The switch chip of a 1U network switch, 33 x 33 mm, gives off 15 W and needs a heat sink in air drawn from front to rear. Take the middle of the chip's top as datum. A soft thermal pad, 28 x 28 x 0.5 mm, lies between chip and sink.

Four screws with 5 mm shoulders stand at x ±23.5, y ±20. Their 7.5 mm heads sit 13 mm above the chip, and a 7 mm coil spring under each presses the sink down with about 9 N. The case's lid is 33.6 mm above the chip. The sink must settle flat on the chip whatever the tolerances. 5,000 a year.

With air in one direction and a constant section, an extrusion is the cheap answer: aluminium 6063-T6, sawn to 60 mm, drilled in a jig and anodised black.

The base is 55 mm wide and 4 mm thick, to spread heat from the chip and carry the springs. Ten fins, 1.1 mm thick at 4.1 mm pitch, run with the air. They are 27 mm high over gaps of 3 mm, a ratio of nine that can still be extruded, and have 10 x 2 x 27 x 60 = 32,400 mm² of side. The sink ends 2.1 mm below the lid.

The fins fill only the middle 38 mm. That leaves a bare strip on each side, where the springs clear the fins by 1 mm and the screw heads by 0.75 mm. The holes are 5.5 mm, so the sink can tilt a little on the shoulders and lie flat on the pad.

The model, in CadQuery:

```python
"""Main sink. The origin is the middle of its underside, 0.5 mm above the chip's top; y runs with the air."""

import cadquery as cq

SINK_W, SINK_L, SINK_BASE, SINK_H, SINK_FINS, SINK_PITCH, SINK_HOLE = 55, 60, 4, 31, (10, 4.1, 1.1), (47, 40), 5.5


def comb_sink(width, length, base, height, count, pitch, fin):
    """Finned body of an extruded heat sink."""
    return (
        cq.Workplane("XY")
        .box(width, length, base, centered=(True, True, False))
        .rarray(pitch, 1, count, 1)
        .rect(fin, length)
        .extrude(height)
    )


sink = (
    comb_sink(SINK_W, SINK_L, SINK_BASE, SINK_H, *SINK_FINS)
    .faces("<Z")
    .workplane()
    .rarray(*SINK_PITCH, 2, 2)
    .hole(SINK_HOLE)
)

result = sink
```
